On a 30° slope a sorting carriage takes one moulded module at a time (15 mm long, 18 wide, 10 high, 6 g) and lines it up with fixed lanes; this part is the carriage's own lane. Measured uphill from the fixed lanes' entry and square to the carriage's seat, those lanes are 18.3 mm wide, flared to 20.3 mm, with their floor 11 mm up; the module is dropped about 73 mm uphill, a gate pin closes the lane from above at 12 mm, and a light beam crosses it at 22 mm, 15 mm up. The seat is 20 mm wide and runs from 21 to 72 mm uphill, the gate's 34 mm wide cover is screwed on top, 2,000 modules pass an hour, and four parts are needed a year.

Modules land slightly askew and must leave straight. The lane is 21.3 mm wide where they drop and narrows to 18.3 mm before the gate, 0.3 mm more than a module. A 4 mm wall closes its upper end.

The floor is 11.7 mm above the seat, so a module steps down 0.7 mm into the fixed lane and cannot catch its edge. The sides rise 10.7 mm above the floor, which leaves 0.7 mm under the gate's cover. The track is 95 mm long and stops 3 mm short of the fixed lanes, so it can travel past them.

Stainless 304 is milled from the solid, because it has no coating for the modules to wear through. Beside the narrow lane the side walls are 7.85 mm thick, with room for the cover's M3 threads. A 5 mm hole through each lets the beam pass. Two M4 threads in the underside hold the track to its seat.

Without these holes the walls would block the beam, and neither the track nor the gate's cover could be screwed down. So the track has the two 5 mm holes, 22 mm uphill and 15 mm above the seat; the two M4 threads, 5.5 mm deep on the centre line, 55 and 67 mm uphill; and two M3 threads, 7 mm deep in the top, 30 mm uphill and 13 mm to either side of the centre line.

The part in build123d (millimetres):

```python
"""Shuttle track. x runs downhill, with the fixed lanes' entry at x = 60; z stands square to the seat, which lies at z = 10."""

from collections import defaultdict
from build123d import *

UP, DOWN = (0, 0, 1), (0, 0, -1)
CUT = Mode.SUBTRACT
PART_W = 18
PART_H = 10
LANE_W = PART_W + 0.3
LANE_H = PART_H + 0.7
TUBE_FLOOR = 20
ARM_HALF = 17
LANE_FLOOR = TUBE_FLOOR + 1
SHUTTLE_X = (-38, 57)
SHUTTLE_Z = 10
SHUTTLE_FLOOR = LANE_FLOOR + 0.7


def outline(*corners):
    """A closed outline; a corner with a third number is rounded to that radius."""
    turn = sum(a[0] * b[1] - b[0] * a[1] for a, b in zip(corners, corners[1:] + corners[:1]))
    with BuildSketch() as sketch:
        Polygon(*[c[:2] for c in (corners if turn > 0 else corners[::-1])], align=None)
        for x, y, r in (c for c in corners if len(c) == 3):
            fillet(sketch.vertices().sort_by_distance((x, y, 0))[0], r)
    return sketch.sketch


def rect(x0, x1, y0, y1, r=0):
    return outline(*[(x, y, r) if r else (x, y) for x, y in ((x0, y0), (x1, y0), (x1, y1), (x0, y1))])


def along_z(sketch, z0, z1, mode=Mode.ADD):
    """Extrudes a sketch in x and y."""
    extrude(Plane.XY.offset(z0) * sketch, amount=z1 - z0, dir=UP, mode=mode)


class Bore:
    """A hole of a piece: its mouth, the way in, and "clear" or "tap"."""
    sink = 0  # none is counterbored

    def __init__(self, at, way, kind, d, depth, through=True, pitch=0):
        self.at, self.way, self.kind, self.d, self.depth, self.through, self.pitch = at, way, kind, d, depth, through, pitch


HOLES = defaultdict(list)


def pilot_depth(hole):
    """How deep the drill runs, at its full diameter, under a blind thread or dowel seat."""
    return hole.depth + (2 * hole.pitch or 1)


def pilot_d(hole):
    """The drill that goes before the tap or the reamer."""
    return round(hole.d - (hole.pitch or (0.2 if hole.through else 0.1)), 1)


def holes(piece):
    """Cuts the piece's hole patterns, with their counterbores and the pilots of blind threads."""
    patterns, lead = defaultdict(list), 0.02
    for hole in HOLES[piece]:
        mouth = Plane(hole.at, z_dir=hole.way).offset(-lead).location
        patterns[hole.d, hole.depth + lead * hole.through].append(mouth)
        if hole.sink:
            patterns[hole.sink_d, hole.sink].append(mouth)
        if hole.kind in ("tap", "ream") and not hole.through:
            patterns[pilot_d(hole), pilot_depth(hole)].append(mouth)
        if hole.kind == "clear" and not hole.through and hole.d > 5:
            with Locations(mouth * Pos(0, 0, lead + hole.depth)):
                Cone(hole.d / 2, 0, 0.3 * hole.d, align=(Align.CENTER, Align.CENTER, Align.MIN), mode=CUT)  # the drill's point
    for (d, depth), mouths in patterns.items():
        with Locations(*mouths):
            Cylinder(d / 2, lead + depth, align=(Align.CENTER, Align.CENTER, Align.MIN), mode=CUT)


SHUTTLE_TOP = SHUTTLE_FLOOR + LANE_H

HOLES["Shuttle track"] = [
    *[Bore((x, 0, SHUTTLE_Z), UP, "tap", 4, 5.5, False, 0.7) for x in (-7, 5)],  # M4, to the seat
    *[Bore((30, side * 13, SHUTTLE_TOP), DOWN, "tap", 3, 7, False, 0.5) for side in (-1, 1)],  # M3, for the gate's cover
    *[Bore((38, side * ARM_HALF, SHUTTLE_Z + 15), (0, -side, 0), "clear", 5, ARM_HALF - LANE_W / 2) for side in (-1, 1)],  # the light beam passes here
]

x0, x1 = SHUTTLE_X
with BuildPart() as part:
    along_z(rect(x0, x1, -ARM_HALF, ARM_HALF), SHUTTLE_Z, SHUTTLE_TOP)
    half = [(x0 + 4, LANE_W / 2 + 1.5, 3.5), (5, LANE_W / 2 + 1.5, 10), (20, LANE_W / 2), (x1 + 10, LANE_W / 2)]  # wide where the part is dropped in
    along_z(outline(*half, *[(x, -y, *r) for x, y, *r in half[::-1]]), SHUTTLE_FLOOR, SHUTTLE_TOP, CUT)
    holes("Shuttle track")

result = part.part
```
